- Fixed upper half of a telescoping table leg, closed at the top by a welded flange.
- Datum: centre of the flange's underside; depths measured down.
- Inside slides a coated tube, 70 mm square. At the shortest setting its top is 17 mm below the datum, and the 95 mm square foot plate at its lower end is 457 mm below.
- Two M16 clamp bolts cross in x at depths of 364.2 and 415 mm. From +x each brings a 24 mm sleeve, which must pass freely. At -x each screws into a weld nut with an 18.7 mm pilot.
- The bolts press the inner tube against this tube's -x wall with 37 kN each.
- Leg load 6,700 N, with bending of 140 N m at the bolts and 270 N m at the flange.
- Powder coated. 3,000 a year.

Stock 80 x 80 x 3.5 mm tube in S355 leaves 73 mm inside, 3 mm more than the sliding tube. Four coats of 0.08 mm take about 0.3 mm of that; the rest covers mill tolerances. The clamp closes the gap at -x, so the tube's inner weld seam is turned to +x, where the gap stays.

The length of 450 mm stops the open end just above the foot plate at the shortest setting. Both bolts sit near that end, the lower one 35 mm from it.

At each bolt the two walls differ. The +x wall has a 24.5 mm hole to let the sleeve through without touching. The -x wall has an 18.8 mm hole for the nut's pilot, and the metal around it takes the clamp force.

Further 16.5 mm holes continue up these walls, with a staggered row in the other two. The tube is sawn, drilled and deburred before welding.

The model, in CadQuery:

```python
"""Outer tube; z = 0 is its open lower end, and the flange's underside lies at z = 450."""

import cadquery as cq

OUTER_W, OUTER_L, OUTER_R = 80, 450, 10
OUTER_WALL = 3.5
LEG_HOLE = 16.5
LEG_STEP = 50.8
LEG_BOLTS = 2
OUTER_FIRST, OUTER_HOLES = 35, 8  # lowest bolt hole above the tube's end; holes in a row
SLEEVE_HOLE, NUT_HOLE = 24.5, 18.8
OUTER_X_HOLES = [OUTER_FIRST + i * LEG_STEP for i in range(OUTER_HOLES)]
OUTER_Y_HOLES = [z + LEG_STEP / 2 for z in OUTER_X_HOLES]
BOLT_HOLES = OUTER_X_HOLES[:LEG_BOLTS]
width = OUTER_W
wall = OUTER_WALL
radius = OUTER_R
length = OUTER_L
x_holes = OUTER_X_HOLES
y_holes = OUTER_Y_HOLES
sleeve_holes = BOLT_HOLES
nut_holes = BOLT_HOLES

bore = (
    cq.Workplane("XY")
    .rect(width - 2 * wall, width - 2 * wall)
    .extrude(length)
    .edges("|Z")
    .fillet(radius - wall)
)
tube = (
    cq.Workplane("XY")
    .rect(width, width)
    .extrude(length)
    .edges("|Z")
    .fillet(radius)
    .cut(bore)
)

for plane, heights in (("YZ", x_holes), ("XZ", y_holes)):
    tube = tube.cut(
        cq.Workplane(plane)
        .pushPoints([(0, z) for z in heights])
        .circle(LEG_HOLE / 2)
        .extrude(width, both=True)
    )

for side, heights, d in ((1, sleeve_holes, SLEEVE_HOLE), (-1, nut_holes, NUT_HOLE)):
    tube = tube.cut(
        cq.Workplane("YZ")
        .pushPoints([(0, z) for z in heights])
        .circle(d / 2)
        .extrude(side * width)
    )

result = tube
```
